Front wall of a cooler housing on a demolition robot's roof; 60 a year. It carries the front edge of a removable lid and two units that hang ahead of it.

Datum: base plate's top face, at the machine's middle; dimensions in mm.
- The wall is welded to the base plate and to side plates whose outer faces are at ±364, up to 112 high.
- Above that, sloping covers narrow the room to ±332 at the lid's underside, 156 high.
- The lid takes M6 screws from above, at ±312 and 21 behind the wall's front face. Nobody can hold a nut below.
- Radio receiver: two M6 at ±65, 74 high; its case reaches to ±85.
- Coolant bottle: two M6 at 220 and 280 to the left, 50 high; its body begins at 190.
- At least 80 cm² of opening for air.
- 100 kg of rubble may lie on the lid, half of it borne here.

One sheet can be wall and lid seat together: 3 mm S355, laser-cut, with its top edge bent rearward into a 35 mm lip.

The wall is 728 mm wide at the foot, flush with the side plates. From 114 mm up it tapers to 648 mm, which keeps the lip inside the sloping covers.

Two 8.7 mm holes in the lip take clinch nuts for the lid's screws, so nobody has to reach under it. If the 500 N bear on only 100 mm of lip, 25 mm from the wall, the bend sees about 83 MPa.

Four 6.6 mm holes let the receiver and the bottle be screwed on from behind. Between receiver and bottle 105 mm is free; a 90 × 50 mm vent fits there, and its twin lies on the other side. Together they open 89 cm².

The part in CadQuery (millimetres):

```python
"""Top front. The base plate's top face, the datum for heights, is at z = 1450 here; the wall's front face is at y = 345, with +y to the rear and +x to the machine's left."""

import cadquery as cq

CLEAR = {3: 3.2, 4: 4.5, 6: 6.6, 8: 9, 10: 11, 12: 13.5, 16: 17.5, 20: 22, 22: 22.5}
CLINCH_NUT = (8.7, 0.9, 11, 4)  # M6: shank and its length, body and its height
BEND = 1.5
BODY_TOP = 1444
SKIN = 4
TOP_PLATE_T = 6
TOP_FLOOR = BODY_TOP + TOP_PLATE_T
TOP_FRONT = 345
TOP_HIGH = 1606
TOP_T = 3
TOP_LIP = 35
TOP_CHEEK_X = 380
TOP_CHEEK_CREASE = 1566
TOP_RECESS = 12
LID_SCREW_X = 312
RECEIVER_Z = 1524
RECEIVER_SCREWS = 130
BOTTLE_AT = (250, 1500)
BOTTLE_SCREWS = 60


def row(gap, at=(0, 0)):
    """Two spots side by side."""
    return [(at[0] - gap / 2, at[1]), (at[0] + gap / 2, at[1])]


TOP_SIDE_X = TOP_CHEEK_X - TOP_RECESS - SKIN
LID_SCREWS = row(2 * LID_SCREW_X, (0, TOP_FRONT + 21))

inner = BEND * TOP_T
outer = inner + TOP_T
top, half = TOP_HIGH - outer, LID_SCREW_X + 12

wall = (
    cq.Workplane("XZ", origin=(0, TOP_FRONT, 0))
    .polyline([
        (TOP_SIDE_X, TOP_FLOOR),
        (TOP_SIDE_X, TOP_CHEEK_CREASE - 2),
        (half, top),
        (-half, top),
        (-TOP_SIDE_X, TOP_CHEEK_CREASE - 2),
        (-TOP_SIDE_X, TOP_FLOOR),
    ])
    .close()
    .extrude(-TOP_T)
)

# the lip that carries the lid
lip = (
    cq.Workplane("YZ")
    .moveTo(TOP_FRONT, top - 5)
    .lineTo(TOP_FRONT, top)
    .tangentArcPoint((outer, outer))
    .lineTo(TOP_FRONT + TOP_LIP, TOP_HIGH)
    .lineTo(TOP_FRONT + TOP_LIP, TOP_HIGH - TOP_T)
    .lineTo(TOP_FRONT + outer, TOP_HIGH - TOP_T)
    .tangentArcPoint((-inner, -inner))
    .lineTo(TOP_FRONT + TOP_T, top - 5)
    .close()
    .extrude(half, both=True)
)

lid_holes = (
    cq.Workplane("XY", origin=(0, 0, TOP_HIGH))
    .pushPoints(LID_SCREWS)
    .circle(CLINCH_NUT[0] / 2)
    .extrude(-TOP_T)
)

screw_holes = (
    cq.Workplane("XZ", origin=(0, TOP_FRONT, 0))
    .pushPoints(row(RECEIVER_SCREWS, (0, RECEIVER_Z)) + row(BOTTLE_SCREWS, BOTTLE_AT))
    .circle(CLEAR[6] / 2)
    .extrude(-TOP_T)
)

vents = (
    cq.Workplane("XZ", origin=(0, TOP_FRONT, 0))
    .pushPoints(row(280, (0, TOP_FLOOR + 50)))
    .rect(90, 50)
    .extrude(-TOP_T)
    .edges("|Y")
    .fillet(6)
)

result = wall.union(lip).cut(lid_holes).cut(screw_holes).cut(vents)
```
